This piece joins a 40 mm brushed motor to the steel ring of a planetary gear in a mower's wheel drive, and must keep the two in line. Measured from the motor's face, the motor has a 13 mm spigot 2 mm high and two M3 threads, 7 mm deep, on a 22 mm circle; a 31.8 mm thrust washer lies flat from 8.5 to 9 mm, and the ring, 32 mm outside, begins at 9 and has two opposed 4 mm pockets at 13. The assembled drive is pushed through a 41 mm hole, the joint carries the motor's 0.04 N m and its weight of 420 g, and 4,000 pieces are needed a year.

Alignment decides the process. The 32.02 mm socket for the ring and the 13.02 mm register for the motor are bored in one chucking, so they share an axis without any adjustment. Aluminium 6061-T6 bar is light and cuts quickly, and the torque is small.

The outside is 40 mm, flush with the motor, and clears the 41 mm hole. That leaves a 4 mm wall round the ring, enough thread for two M4 set screws that reach into the ring's pockets and stop it turning or pulling out. The piece is 17 mm long and grips 8 mm of the ring.

The web is 8.5 mm thick, which puts its face just under the thrust washer. The M3 motor screws are countersunk there, since a raised head would lift the washer. They sit a quarter turn from the set screws.

CAD program (build123d, mm):

```python
"""Motor flange. The motor's face is at z = -65, and z runs from it toward the ring."""

from build123d import *

M3_CLEAR = 3.4
M3_SINK = 6.8
RING_D, RING_Z, RING_L, SOCKET = 32, -20, 36, 8
WEB_Z = -56.5
MOTOR_Z = -65
MOTOR_D = 40
MOTOR_PCD = 22
MOTOR_SPIGOT = 13
SET_ANGLES = (0, 180)


def polar(r, angle):
    return Vector(r, 0).rotate(Axis.Z, angle)


def rod(x, y, z0, z1, d):
    return Solid.make_cylinder(d / 2, abs(z1 - z0), Plane(origin=(x, y, min(z0, z1))))


def turned(profile):
    """A solid of revolution about z from (diameter, z) corners."""
    with BuildPart() as p:
        with BuildSketch(Plane.XZ):
            Polygon(*[(d / 2, z) for d, z in profile], align=None)
        revolve(axis=Axis.Z)
    return p.part


def radial(z, angle, r):
    """A place at radius r whose z points outward."""
    return Plane(origin=polar(r, angle) + Vector(0, 0, z), x_dir=(0, 0, 1), z_dir=polar(1, angle)).location


SET_Z = (RING_Z - SOCKET / 2, RING_Z - RING_L + SOCKET / 2)
MOTOR_FLANGE_TOP = RING_Z - RING_L + SOCKET
MOTOR_FLANGE_BORE = [(RING_D + 0.8, MOTOR_FLANGE_TOP), (RING_D + 0.02, MOTOR_FLANGE_TOP - 0.4), (RING_D + 0.02, WEB_Z), (MOTOR_SPIGOT + 0.02, WEB_Z), (MOTOR_SPIGOT + 0.02, MOTOR_Z)]
MOTOR_HOLES = [polar(MOTOR_PCD / 2, a) for a in (90, 270)]

with BuildPart() as p:
    add(turned([(MOTOR_D, MOTOR_Z), (MOTOR_D, MOTOR_FLANGE_TOP - 0.5), (MOTOR_D - 1, MOTOR_FLANGE_TOP), *MOTOR_FLANGE_BORE]))
    with Locations(*[(h.X, h.Y, WEB_Z) for h in MOTOR_HOLES]):
        CounterSinkHole(M3_CLEAR / 2, M3_SINK / 2, WEB_Z - MOTOR_Z, 90)
    add([radial(SET_Z[1], a, MOTOR_D / 2) * rod(0, 0, -6, 1, 4) for a in SET_ANGLES], mode=Mode.SUBTRACT)

result = p.part
```
